This piece forms the hollow in a fish-shaped waffle cone, then swings up so that the cone can be slid off.

Datum: the mould's middle plane, on the fish's centre line, 58 mm from the hinge pin; x towards the pin.

1. Cavity, each side of the plane: depth 12.4 + 0.13x; half width 23 at x = -17, 27.5 at 8 and 31 at 48. The mouth opens at x = 22.
2. The cone's wall on its faces: about 4 mm.
3. Beyond the mouth, the mould's seat will be cut to fit this piece, within x = 70, 55 mm wide and 26 mm thick.
4. It swings about a 14 mm wide knuckle of 4.5 mm radius, at x = 58, 4 mm above the plane, on a 4 × 40 grooved pin. Allow 0.7 mm on each side for wave washers.
5. It bakes at 180 °C, and the dial reaches 300. Food contact.
6. 6,000 a year.

The cone must slide off towards the tail, so everything inside it tapers that way. The half thickness grows from about 6.3 mm near the tip to 11.8 mm at x = 27, and the half width from 17.5 to 25.5 mm. On the faces that leaves 10.7 - 6.9 = 3.8 mm at x = -13, where the rounded nose ends, and about 4.1 mm at the mouth.

I make it solid, in aluminium A356, so that it holds heat and bakes the cone from inside. It is gravity die-cast, parted on its middle plane, with sides that slope 13° and rounded edges. The coat is ceramic non-stick, for the 300 °C.

The root thins towards its end at x = 65. A slot 15.4 mm wide is milled into it from x = 52.8, which clears the knuckle's round end by 0.7 mm. The cheeks are then drilled 4 mm in line. The pin reaches about 12 mm into each, and its grooved half grips in one.

The model, in CadQuery:

```python
"""Mouth core. Tongue whose root is forked round its knuckle, on which it swings up to give off its cone."""

import cadquery as cq

CORE_PLAN = [(-18, 17.5), (26, 25.5), (65, 24)]  # x, half width
CORE_SIDE = [(-24, 5.6), (27, 11.8), (47, 11.8), (70, 5.2)]  # x, half thickness
HINGE_X = 58
HINGE_Z = 4
HINGE_PIN = (4, 40)
KNUCKLE_R = 4.5
KNUCKLE_W = 14
WAVE_GAP = 0.7
FORK_W, FORK_X = KNUCKLE_W + 2 * WAVE_GAP, HINGE_X - KNUCKLE_R - 0.7  # the slot in the core's root


def half_core():
    """The upper half of a mouth core: a flat, tapered tongue on a thicker root. Its sides slope and its edge is round."""
    outline = [(x, -y) for x, y in CORE_PLAN] + CORE_PLAN[::-1]
    plan = (
        cq.Sketch()
        .polygon(outline + outline[:1])
        .vertices(cq.selectors.BoxSelector((25, -30, -1), (27, 30, 1)))
        .fillet(80)
        .reset()
        .vertices("<X")
        .fillet(14)
        .reset()
        .vertices(">X")
        .fillet(9)
        .reset()
    )
    side = (
        cq.Workplane("XZ")
        .polyline(CORE_SIDE + [(CORE_SIDE[-1][0], -1), (CORE_SIDE[0][0], -1)])
        .close()
        .extrude(40, both=True)
        .edges("|Y")
        .edges(">Z")
        .fillet(40)
    )
    body = cq.Workplane("XY").placeSketch(plan).extrude(19, taper=13).intersect(side)

    def on_rim(edge):
        """Whether the edge runs round the top, not across it or down the sides."""
        centre = edge.Center()
        across = abs(centre.y) < 0.01 and -10 < centre.x < 60
        return edge.BoundingBox().zmin > 1 and not across

    return body.edges().filter(on_rim).fillet(5)


def core_casting():
    return half_core().mirror("XY", union=True)


fork = cq.Workplane("XY", origin=(FORK_X, 0, 0)).box(20, FORK_W, 30, centered=(False, True, True))
hinge_hole = (
    cq.Workplane("XZ", origin=(HINGE_X, 0, HINGE_Z))
    .circle(HINGE_PIN[0] / 2)
    .extrude(30, both=True)
)

result = core_casting().cut(fork).cut(hinge_hole)
```
